Where a servo motor stands up through the underside of a robot's shoulder cover, the gap round its flange must be closed against weld dust and spray. The flange is 130 mm square with 18.6 mm corner radii and 12 mm thick. Measured from the motor's axis, the cover's opening has its edges at 69 mm on three sides, with 22 mm corners; on the fourth side a flat casting face lies at 68.6 mm. The opening's edge is the cover's 4.5 mm wall, which slopes and lies between 3 and 11 mm above the flange's mounting face. The cover comes off for service, and nothing may load the motor. The yearly need is 40.

The gap is 4 mm on three sides and 3.6 mm on the fourth, between castings that vary. A soft ring that is squeezed on assembly closes it. At about 0.05 N/mm², its longest contact, 142 x 10 mm, pushes on the flange with some 70 N, and the cover's side takes part of that back. That is far too little to strain a flange held by four M8 screws. But the brief lets nothing load the motor, and as written that need is missed. Whatever seals against the flange must press on it, so the brief has to allow a push there; 100 N is enough.

I choose closed-cell EPDM foam, which doesn't soak up water, and cut it by laser from 10 mm sheet, so no tool is needed. Neoprene or PVC foam must not take its place: under the laser they give off hydrogen chloride. The hole is the flange's own outline, 130 mm square. The ring is 6 mm wide on three sides and 5.4 mm on the fourth, so every side is squeezed by a third.

The two corners toward the cover have 24 mm radii, to follow its opening. The two at the flat casting face are almost square, 1 mm, so that no gap opens there. At 10 mm the foam stays within the flange's 12 mm edge, to which it is glued, flush with the face under the screws' heads. There it spans 2 to 12 mm above the mounting face and so takes in the cover's whole sloping edge, and it remains on the motor when the cover comes off.

The part in build123d (millimetres):

```python
"""Motor collar. Cover and casting face squeeze it by a third. The motor's axis is z; the casting face lies toward -y."""

import math
from collections import defaultdict, namedtuple
from build123d import *

LEAD = 0.5  # lead-in chamfer
BORE_TAPER = (1, 1.73)
Metric = namedtuple("Metric", "pitch core clear head key sink")
M = {3: Metric(0.5, 2.5, 3.4, 5.5, 2.5, 6.5), 4: Metric(0.7, 3.3, 4.5, 7, 3, 8), 5: Metric(0.8, 4.2, 5.5, 8.5, 4, 10),
     6: Metric(1, 5, 6.6, 10, 5, 11), 8: Metric(1.25, 6.8, 9, 13, 6, 15), 10: Metric(1.5, 8.5, 11, 16, 8, 18),
     12: Metric(1.75, 10.2, 13.5, 18, 10, 20), 16: Metric(2, 14, 17.5, 24, 14, 26), 20: Metric(2.5, 17.5, 22, 30, 17, 33)}
Holes = namedtuple("Holes", "name plane spots d depth tap through sink ream", defaults=(0, True, None, False))
Cut = namedtuple("Cut", "name plane outline depth above fit seal", defaults=(0, 0, False, False))  # above: stock over the plane; seal: one slides into this fit
Disc = namedtuple("Disc", "d x y", defaults=(0, 0))
Patch = namedtuple("Patch", "x0 x1 y0 y1 r", defaults=(0,))
Z = Vector(0, 0, 1)


def polar(r, angle, x=0, y=0):
    return x + r * math.cos(math.radians(angle)), y + r * math.sin(math.radians(angle))


def drill_d(holes):
    return holes.d - holes.ream * (0.2 if holes.d <= 13 else 0.5)


def drill_depth(holes):
    """Blind threads are drilled three pitches deeper, blind reamed holes 1.5 mm."""
    return holes.depth + (0 if holes.through else 3 * M[holes.tap].pitch if holes.tap else 1.5 * holes.ream)


def sized_depth(holes):
    """A reamer goes a little further than the pin."""
    return holes.depth + holes.ream * (0.5 if holes.through else 1)


def outline_of(*outlines):
    """The sketch of discs and patches together."""
    alike = defaultdict(list)
    for o in outlines:
        if isinstance(o, Disc):
            alike[o.d, 0, 0].append((o.x, o.y))
        else:
            alike[o.x1 - o.x0, o.y1 - o.y0, o.r].append(((o.x0 + o.x1) / 2, (o.y0 + o.y1) / 2))
    with BuildSketch() as sketch:
        for (w, h, r), middles in alike.items():
            with Locations(middles):
                RectangleRounded(w, h, r) if r else Rectangle(w, h) if h else Circle(w / 2)
    return sketch.sketch


def revolved(profile):
    """A solid of revolution about z from (diameter, z) corners."""
    with BuildPart() as part:
        revolve(Face(Wire.make_polygon([(d / 2, 0, z) for d, z in profile])), Axis.Z)
    return part.part


def hole_shape(holes):
    d = holes.tap or holes.d
    mouth = [(holes.sink[0], 0), (holes.sink[0], -holes.sink[1]), (d, -holes.sink[1])] if holes.sink else [(d, 0)]
    if holes.through:
        return revolved([(0, 0), *mouth, (d, -holes.depth), (0, -holes.depth)])
    pilot, full, deep = drill_d(holes), sized_depth(holes), drill_depth(holes)
    runout = [(pilot, -full), (pilot, -deep)] if deep > full else []
    return revolved([(0, 0), *mouth, (d, -full), *runout, (0, -deep - 0.3 * pilot)])


def cut_shape(cut):
    o = cut.outline
    if cut.fit:
        deep, long = BORE_TAPER if cut.seal else (LEAD, LEAD)
        return cut.plane.location * Pos(o.x, o.y) * revolved([(0, 0), (o.d + 2 * deep, 0), (o.d, -long), (o.d, -cut.depth), (0, -cut.depth)])
    floor = cut.plane.offset(-cut.depth) * (outline_of(o) if isinstance(o, tuple) else o).face()
    return Solid.extrude(floor, cut.plane.z_dir * (cut.depth + cut.above))


def machine(features):
    """Cuts faces, seats, pockets and holes from the part being built."""
    if cuts := [cut_shape(f) for f in features if isinstance(f, Cut)]:
        add(cuts, mode=Mode.SUBTRACT)
    if holes := [f.plane.location * Pos(*spot) * hole for f in features if isinstance(f, Holes) for hole in [hole_shape(f)] for spot in f.spots]:
        add(holes, mode=Mode.SUBTRACT)


Servo = namedtuple("Servo", "tag sold frame stator brake encoder flange pilot circle screw bolt shaft reach key end grams torque peak amps plug signal_plug", defaults=("Micro-Fit 2x4",))
BIG = Servo("Big", "AC servo motor 2.9 kW 11 N m 5000 rpm 400 V, frame 130, with shaft seal, 24 V brake and absolute encoder", 130, 104, 46, 50, 12, 110, 145, 8, 30, 19, 32, 6, 8, 10500, 11, 27, 6.5, "Mini-Fit 2x3")


def make_plate(sketch, t, features=()):
    with BuildPart() as part:
        extrude(sketch, t, dir=Z)
        machine(features)
    return part.part


def pierced(sketch, *openings):
    """A sketch less discs and patches."""
    with BuildSketch() as flat:
        add(sketch)
        if openings:
            add(outline_of(*openings), mode=Mode.SUBTRACT)
    return flat.sketch


J1_MOTOR_ANGLE = 82
J1_MOTOR = polar(145, J1_MOTOR_ANGLE)
SHOULDER_RIM = 75
COLLAR_HALF = 71
COLLAR_T = 10

half = BIG.frame / 2
back = -half - 1.5 * (J1_MOTOR[1] - half - SHOULDER_RIM)
outside = outline_of(Patch(-COLLAR_HALF, COLLAR_HALF, back, COLLAR_HALF, 24), Patch(-COLLAR_HALF, COLLAR_HALF, back, 0, 1))

result = make_plate(pierced(outside, Patch(-half, half, -half, half, BIG.frame / 7)), COLLAR_T)
```
